We need 200 side walls a year for a tracked carrier's hull. Datum: sprocket axis y = 0, ground z = 0.

A folded floor sheet meets the wall's inner face. Its outside corners, in (y, z), are (-81, 326), (-112, 295), (-112, 140), (-72, 100), (765, 100), (830, 190) and (830, 326), with 4.5 mm outside radii. A 5 mm reinforcing plate lies on the outer face round the suspension. A 3 mm plate, 200 x 148 mm, is welded to the inner face round the drive ring.

Through the wall pass:
- a 120 mm drive ring at (0, 178), joined all round
- 18 mm pivot pins at y = 149, 415 and 628, z = 152
- 14 mm pins at y = 139, 405 and 618, z = 269
- M10 nut collars, 12.4 mm, at (506, 272), (550, 272), (701, 225), (789, 225) and (741, 302)

The track pulls up to 1.9 kN at the drive ring, 95 mm outboard. Each pivot sees about 85 N m at full bump. The pins must stay in line after the hull is joined. Outdoor use.

This is a flat plate whose value is in the position of its holes, so I laser-cut it from 3 mm S235, which welds easily to the floor sheet. It is 942 mm long and 226 mm high. The outline follows the folded sheet, radii included, so the corner weld runs on without a gap.

Welding pulls a wall this thin about, and the pins need a close fit. The 18 and 14 mm holes, drawn here at finished size, are therefore cut 1 mm small. Only when the whole hull is welded are they drilled out and reamed in a jig, through wall and reinforcing plate together. Each pin then stands in 8 mm of steel, and the 85 N m spreads into the plate instead of bending 3 mm sheet.

The drive hole is 120.4 mm, which leaves 0.2 mm all round the ring for the weld. The track's 1.9 kN at 95 mm puts 180 N m into the ring, twice a pivot's load. The inner plate shares it with the wall, so 6 mm of steel holds the ring. The nut holes are 12.5 mm, so the collars centre the nuts while they are welded. The hull is powder-coated with the pin seats masked.

CAD program (CadQuery, mm):

```python
"""Hull side, drawn flat: x is the brief's y, y is its z, and the thickness runs along z."""

import cadquery as cq

REAR = -112
NOSE = 830
FLOOR = 100
TOP = 326
SHOULDER, HEEL = 31, 40  # chamfers above and below the rear panel
GLACIS_Y, GLACIS_Z = 765, 190
BELLY_T = 2
SIDE_T = 3
BEND_R = 2.5
HULL_LINE = [(REAR + SHOULDER, TOP), (REAR, TOP - SHOULDER), (REAR, FLOOR + HEEL), (REAR + HEEL, FLOOR),
             (GLACIS_Y, FLOOR), (NOSE, GLACIS_Z), (NOSE, TOP)]
WELD_GAP = 0.2
CARCASS = 12
LUG_H = 14
SPROCKET_Z = 178
RING_D = 120
WHEEL_R = 54
ROAD_Z = LUG_H + CARCASS + WHEEL_R
ROLLER_AT, IDLER_AT = (528, 324), (801, 278)
PIVOT_YS = (149, 415, 628)
PIVOT_Z = 152
ARM_REACH = 90
BOGIE_HANG, ARM_FORK = 35, 42  # a bogie's pin above its axles, and the shock absorber's pin above that
BOGIE_Z = ROAD_Z + BOGIE_HANG
SHOCK_Z = BOGIE_Z + ARM_FORK
SHOCK_LEAN = 100
SHOCK_RISE = 112
ANCHORS = [(y + ARM_REACH - SHOCK_LEAN, SHOCK_Z + SHOCK_RISE) for y in PIVOT_YS]
WELD_NUT_HOLE = 12.5
BRACKET_BOLTS = [(-22, -52), (22, -52)]
GUIDES = [(-12, -53), (-100, -53), (-60, 24)]
PIN_HOLE = 14
PIVOT_HOLE = 18

BLOCK_BOLTS = [(y + u, z + v) for (y, z), spots in ((ROLLER_AT, BRACKET_BOLTS), (IDLER_AT, GUIDES)) for u, v in spots]

side = (
    cq.Workplane("XY")
    .polyline(HULL_LINE).close()
    .extrude(SIDE_T)
    .edges("|Z").fillet(BEND_R + BELLY_T)
    .faces(">Z").workplane(origin=(0, 0, 0))
    .pushPoints([(y, PIVOT_Z) for y in PIVOT_YS]).hole(PIVOT_HOLE)
    .pushPoints(ANCHORS).hole(PIN_HOLE)
    .pushPoints(BLOCK_BOLTS).hole(WELD_NUT_HOLE)
    .pushPoints([(0, SPROCKET_Z)]).hole(RING_D + 2 * WELD_GAP)
)

result = side
```
